Datum: board centre, x toward the OUT socket, parts face up. This bare board carries everything inside a network surge protector; 50,000 a year, dry cabinets.

- Case: 2.1 mm wide slots, floors 22.6 mm apart, take the long edges. End plates 80 mm apart stop it; a pulled plug pushes it endways with 50 N.
- Two sockets, faces at x = ±42.5, 18.65 mm deep, IN turned half round. Behind each face: shield legs, 1.2 mm wide, at 5.08, y = ±7.77; 3.1 mm pegs at 8.13, y = ±5.715; eight 0.45 mm tails, 1.27 apart in y, alternately at 14.48 and 17.02. On OUT, the tail at y = -4.445 is a near one.
- Two gas tubes, 8 mm across, 10 long, three 1 mm leads 4.4 apart: close behind IN.
- Earth lead, 2.2 mm bare, enters the case opposite x = -7, y = 0. Solder it a little aside from there.

The slots suit standard 1.6 mm FR4, which leaves 0.5 mm of play in them. The outline is 79.6 x 22.1 mm: 0.2 mm short of each end plate and 0.25 mm short of each slot floor, so the board drops in yet can shift only 0.4 mm endways. The end push goes straight into the plates through its full width.

The socket holes follow the given pattern, the same at both ends but turned half round: 3.25 mm for the pegs, which locate the socket, 0.9 mm for the tails and 1.6 mm for the shield legs.

The gas tubes lie side by side along the board, centred at x = -17, y = ±4.5. That puts their ends 1.85 mm behind the IN socket and leaves 1 mm between them, so the surge has a short way to go. Their holes are 1.3 mm.

The earth lead gets a 3 mm hole at x = -3, 4 mm aside from where it enters.

The model, in FreeCAD:

```python
"""Board. The bare board with the holes for the earth lead, the gas tubes and the jacks."""

import FreeCAD as App
import Part
from FreeCAD import Vector

LENGTH = 80
LEAD_X = -7
PLATE_T = 1.5
JACK_PROUD = 1
PEG_X = -8.13
PEG_SPAN = 11.43
PEG_HOLE = 3.25
TAIL_X = -14.48
TAIL_PITCH = 1.27
TAIL_HOLE = 0.9
LEG_X = -5.08
LEG_SPAN = 15.54
LEG_HOLE = 1.6
TAILS = [(TAIL_X - k % 2 * 2 * TAIL_PITCH, (k - 3.5) * TAIL_PITCH) for k in range(8)]
BOARD_L, BOARD_W, BOARD_T, LEAD_HOLE = 79.6, 22.1, 1.6, 3
PAD_X = LEAD_X + 4  # the earth pad lies aside from where the lead enters the case, so the lead reaches it in a slack bend
TUBE_PITCH = 4.4
TUBE_X = -17
TUBE_Y = 4.5
TUBE_HOLE = 1.3
FACE_X = LENGTH / 2 + PLATE_T
JACK_X = FACE_X + JACK_PROUD


def drill(x, y, hole):
    return Part.makeCylinder(hole / 2, BOARD_T + 2, Vector(x, y, -1))


holes = [drill(PAD_X, 0, LEAD_HOLE)]
for i in (-1, 0, 1):
    for y in (-TUBE_Y, TUBE_Y):
        holes.append(drill(TUBE_X + i * TUBE_PITCH, y, TUBE_HOLE))
for side in (1, -1):
    for x, y in TAILS:
        holes.append(drill(side * (JACK_X + x), side * y, TAIL_HOLE))
    for x, span, hole in ((PEG_X, PEG_SPAN, PEG_HOLE), (LEG_X, LEG_SPAN, LEG_HOLE)):
        for y in (-span / 2, span / 2):
            holes.append(drill(side * (JACK_X + x), y, hole))

board = Part.makeBox(BOARD_L, BOARD_W, BOARD_T, Vector(-BOARD_L / 2, -BOARD_W / 2, 0))
result = board.cut(holes)
Part.show(result)
```
